This plate joins the feed motor of a pipe welding head to the hollow pivot on which the whole head hangs and turns. Take the motor's axis and the plate's motor-side face as datum, x across and z up.

The motor's end is 100 × 92 mm, with a round rim of 88 mm standing 3.9 mm proud. Four M8 tie rods come through at x ±38, z ±34. The steel pivot enters from the other side on the same axis: root 50 mm, 8 mm long, then a 60 mm collar. A cable junction box sits on the motor side at x −72, with M4 screws at z ±42 and a cable grommet for a 13 mm hole between them. A camera bracket needs M6 at (66, 42) and (66, −12). Operators turn the head with a 10 mm bar.

Load is 240 N·m of bending. Stay within 145 mm of a point 33 mm above the axis. We need 50 a year.

The plate must pass 240 N·m from four rods into a central pivot and keep the two in line. Steel suits because the pivot can be welded in. I cut it by laser from 16 mm plate, 174 × 116 mm, wide enough for the junction box on one side and the camera bracket on the other.

The motor's register is 88 mm across and 4 mm deep, against a rim of 3.9 mm, so the motor bears on the flat face. After welding, that face is milled down to 15 mm of plate, square to the pivot, and the register in the same setting, so weld distortion doesn't tilt the motor. That leaves 11 mm of steel round the pivot's 8 mm root.

The upper rods pull about 240 / 0.08 = 3 kN together. Over 26 mm to the pivot and 100 mm of width, that is 3,000 × 26 / (100 × 11² / 6) = 39 MPa.

The bar's hole, 10.2 mm and 30 mm deep, goes into the lower edge at x 56, clear of the tie rod. Zinc plating keeps rust off.

The model, in OpenSCAD:

```openscad
// Motor plate.

$fn = 96;

DRILL_POINT = 0.3;  // height of a 118 degree point, in diameters
M4_PITCH = 0.7;
M4_TAP_DRILL = 3.3;
M8_CLEARANCE = 9;
SPIGOT_D = 50;
PLATE_W = 174;
PLATE_H = 116;
PLATE_T = 15;
PLATE_R = 3;
TRUNK_X = -72;
TRUNK_HOLE = 13;
TRUNK_LEAD = 1;
PLATE_HOLES = [[66, 42], [66, -12]];
TOMMY_X = 56;  // for a bar of 10 that turns the head
TOMMY_D = 10.2;
TOMMY_DEPTH = 30;
BOX_SCREWS = [[TRUNK_X, 42], [TRUNK_X, -42]];
TIE_BOLTS = [for (x = [-38, 38], z = [-34, 34]) [x, z]];
REAR_RIM_D = 88;
REAR_RIM_T = 4;
eps = 0.01;

// Places on the face at y = 0, with z out of the plate.
module on_face(points) {
    for (p = points)
        translate([p[0], 0, p[1]])
            rotate([90, 0, 0])
                children();
}

// A flat-bottomed hole below the face.
module bore(d, depth) {
    translate([0, 0, -depth])
        cylinder(d = d, h = depth + eps);
}

module through(d) {
    bore(d, PLATE_T + eps);
}

// A blind hole with a drill point below its full depth.
module drilled(d, depth) {
    rotate_extrude()
        polygon([
            [0, eps],
            [0, -depth - DRILL_POINT * d],
            [d / 2, -depth],
            [d / 2, eps]
        ]);
}

// A through hole with a chamfer at the face.
module lead_bore(d, lead) {
    through(d);
    translate([0, 0, -lead])
        cylinder(r1 = d / 2, r2 = d / 2 + lead + eps, h = lead + eps);
}

module tapped_m4(depth) {
    bore(4, depth);
    drilled(M4_TAP_DRILL, depth + 3 * M4_PITCH);
}

module plate() {
    rotate([90, 0, 0])
        translate([0, 0, -PLATE_T])
            linear_extrude(PLATE_T)
                offset(r = PLATE_R)
                    square([PLATE_W - 2 * PLATE_R, PLATE_H - 2 * PLATE_R], center = true);
}

difference() {
    plate();

    on_face([[0, 0]]) {
        bore(REAR_RIM_D, REAR_RIM_T);
        through(SPIGOT_D);
    }
    on_face(TIE_BOLTS)
        through(M8_CLEARANCE);
    on_face(PLATE_HOLES)
        through(6);  // for a camera's bracket
    on_face(BOX_SCREWS)
        tapped_m4(9);
    on_face([[TRUNK_X, 0]])
        lead_bore(TRUNK_HOLE, TRUNK_LEAD);
    translate([TOMMY_X, PLATE_T / 2, -PLATE_H / 2])
        rotate([180, 0, 0])
            drilled(TOMMY_D, TOMMY_DEPTH);
}
```
